An 8.3 t seabed drill hangs from its ship on one armoured umbilical, 32 mm in diameter. This part anchors the umbilical's armour wires, which are splayed out and potted in resin, while the core runs on through.

It stands on a 25 mm steel plate with an 80 mm hole and six tapped M16 holes on a 200 mm circle. The umbilical leaves upward, square to the plate. A rubbery bend limiter with a 68 mm bore, 40 mm deep and 100 mm across its foot, has to push over the outer end. Allow 165 kN of pull, which is twice the drill's weight in air, for snatch in a swell. It lives in seawater, and two are needed a year.

The pull should tighten the potting, so the cavity is a cone, 74 mm wide at the plate and 40 at the top. The resin plug is drawn into the narrow end and wedges. Above it a 40 mm bore leaves 4 mm round the umbilical.

The pull also tries to lift the flange off the plate. Each of six M16 screws takes 27.5 kN, or 175 MPa. From the screw circle to the foot of the body is 35 mm, so the flange bends with 963 Nm per screw. Over 68 mm of width and 24 mm of thickness that is about 147 MPa, under the 205 or so at which 316 yields.

A 79 mm spigot centres the socket in the plate's hole. The neck is 70 mm across and 40 long, so the limiter grips it by 2 mm and rests on the shoulder below. Everything is round, so it is turned from bar, and only the screw holes are drilled.

The model, in build123d:

```python
"""Umbilical socket. The armour wires are potted in its cone."""

import math
from build123d import *

HIGH = (Align.CENTER, Align.CENTER, Align.MAX)


def sin(a): return math.sin(math.radians(a))


def cos(a): return math.cos(math.radians(a))


def tan(a): return math.tan(math.radians(a))


def polar(r, a): return r * cos(a), r * sin(a)


def circle_of(r, count, first=0): return [polar(r, first + 360 * k / count) for k in range(count)]


CLEAR = {3: 3.4, 5: 5.5, 6: 6.6, 8: 9, 10: 11, 12: 13.5, 16: 17.5, 20: 22}
SOCKET_HOLES, UMBILICAL_D = circle_of(100, 6), 32


def outline(points, mode=Mode.ADD):
    """A polygon in the open sketch, whichever way round its points run."""
    turn = sum(a[0] * b[1] - a[1] * b[0] for a, b in zip(points, [*points[1:], points[0]]))
    Polygon(*(points if turn > 0 else points[::-1]), align=None, mode=mode)


def drill(places, d, depth, point=True):
    """Holes in the open part, each along -z of its place."""
    with Locations(*places):
        Cylinder(d / 2, depth, align=HIGH, mode=Mode.SUBTRACT)
    if point:
        with Locations(*[p * Pos(0, 0, -depth) for p in places]):
            Cone(0, d / 2, d / 2 * tan(31), align=HIGH, mode=Mode.SUBTRACT)


def on_top(points, z): return [Pos(x, y, z) for x, y in points]


def spin(profile):
    """Revolves (diameter, z) points about z, in the open part."""
    with BuildSketch(Plane.XZ, mode=Mode.PRIVATE) as section:
        outline([(d / 2, z) for d, z in profile])
    revolve(section.sketch, Axis.Z)


with BuildPart() as socket:
    spin([(74, -6), (77, -6), (79, -5), (79, 0), (238, 0), (240, 1), (240, 23), (238, 24), (130, 24), (100, 150), (70, 150), (70, 189), (68, 190), (UMBILICAL_D + 8, 190), (UMBILICAL_D + 8, 140)])
    drill(on_top(SOCKET_HOLES, 24), CLEAR[16], 24, point=False)

result = socket.part
```
